- Closes a fogging tank and carries its equipment. Datum: mouth centre, x across, y rearward, in mm.
- Mouth 144 × 172. M4 screws at (±85, 0), (±84, ±84), (±30, ±96), on a soft seal. Tank straps start at y = ±110.
- Above, PVC pipes: fog, 70 outside, at (0, 0); filler, 32 outside and 28 inside, at (0, 70).
- Blower outlet 26 × 26 at (−44, 60); its bracket has M4 screws at (−72, 32.5), (−90, 32.5).
- M12 cable glands: (52, −44), (28, 76), (24, 52). M10 level sensors: (60, 66), (48, −22).
- Below, PVC: four 12 rods at (±48, −66), (±48, 28), carrying 15 N together; a 12 pump pipe at (−33, 28), whose top must be closed.
- Chlorine and peroxide fog.
- 300 a year.

The pipes and rods are PVC, so a PVC lid can be solvent-cemented to them, and it stands the fog. All features lie in one flat plate, which a router cuts from sheet without a mould.

The outline is 194 × 212 mm. It leaves a sealing land of 20 to 25 mm round the mouth and stays 4 mm clear of each strap. The plate is 10 mm thick, which gives the joints depth. The fog pipe is cemented through a 70.2 mm bore with a 1 mm lead-in. The filler pipe stands in a seat 6 mm deep, on a ledge with a 28 mm hole that continues its bore. The rods pass right through in 12.1 mm holes, so their joints are 10 mm long.

The pump pipe enters a blind socket, 4 mm deep, from below. The plate itself closes the pipe's top, so no plug is needed. The blower bracket's screws have M4 threads in the plate.

CAD program (build123d, mm):

```python
"""Tank lid."""

from build123d import *

LID = (194, 212)
LID_T = 10
LID_SCREWS = [(85, 0), (84, 84), (30, 96)]
HANGER_D = 12
HANGERS = [(48, -66), (48, 28)]
FEED_AT = (-33, 28)
PROBE_AT, FLOAT_AT, GLANDS = (60, 66), (48, -22), [(52, -44), (28, 76), (24, 52)]
INLET, INLET_AT = (26, 26), (-44, 60)
BRACKET_FEET = [(28, 27.5), (46, 27.5)]  # from the inlet, as seen from the back
FILLER_Y = 70
FILLER_PIPE = 32
MAST_D = 70
SEAT, FEED_SEAT = 6, 4  # depths of the lid's sockets for filler and feed pipe; the lid over the drill's point closes the feed pipe
CLEAR = {3: 3.4, 4: 4.5, 5: 5.5, 6: 6.6, 10: 10.2}  # holes that screws pass through
SIDES = (-1, 1)


def both(points):
    """The points and their mirror images across x = 0."""
    return [(side * x, y) for x, y in points for side in SIDES]


def facing(point, way):
    return Plane(point, z_dir=way).location


def rounded_polygon(corners):
    """A face from corners (x, y, radius)."""
    with BuildSketch() as outline:
        Polygon(*[c[:2] for c in corners], align=None)
        for x, y, r in corners:
            if r:
                fillet(outline.vertices().sort_by_distance((x, y, 0))[0], r)
    face = outline.face()
    return face if face.normal_at().Z > 0 else -face


def symmetric(corners):
    """The same from the corners of its right half."""
    return rounded_polygon([*corners, *[(-x, y, r) for x, y, r in reversed(corners)]])


def holed(outline, holes, thickness):
    """A flat plate on z = 0; holes: (points, diameter)."""
    with BuildPart() as plate:
        extrude(outline, thickness, dir=(0, 0, 1))
        for points, d in holes:
            with Locations(*points):
                Hole(d / 2)
    return plate.part


LID_BOLTS = both(LID_SCREWS + [(x, -y) for x, y in LID_SCREWS if y])
HANGER_AT = both(HANGERS)
BLOWER_BOLTS = [(INLET_AT[0] - x, INLET_AT[1] - y) for x, y in BRACKET_FEET]


def lid_outline():
    return symmetric([(LID[0] / 2, k * LID[1] / 2, 20) for k in SIDES])


def inlet_outline():
    return rounded_polygon([(INLET_AT[0] + i * INLET[0] / 2, INLET_AT[1] + j * INLET[1] / 2, 4) for i, j in ((1, -1), (1, 1), (-1, 1), (-1, -1))])


RISER_BORE, RISER_LEAD_IN, FILLER_WALL = MAST_D + 0.2, 1, 2

holes = [(LID_BOLTS, CLEAR[4]), (HANGER_AT, HANGER_D + 0.1), (GLANDS, 12), ([PROBE_AT, FLOAT_AT], CLEAR[10]), (BLOWER_BOLTS, 4)]
with BuildPart() as lid:
    add(holed(lid_outline() - inlet_outline(), holes, LID_T))
    with Locations((0, 0, LID_T)):
        CounterSinkHole(RISER_BORE / 2, RISER_BORE / 2 + RISER_LEAD_IN, counter_sink_angle=90)
    with Locations((0, FILLER_Y, LID_T)):
        CounterBoreHole(FILLER_PIPE / 2 - FILLER_WALL, FILLER_PIPE / 2 + 0.1, SEAT)
    with Locations(facing((*FEED_AT, 0), (0, 0, -1))):
        Hole(HANGER_D / 2 + 0.05, FEED_SEAT)

result = lid.part
```
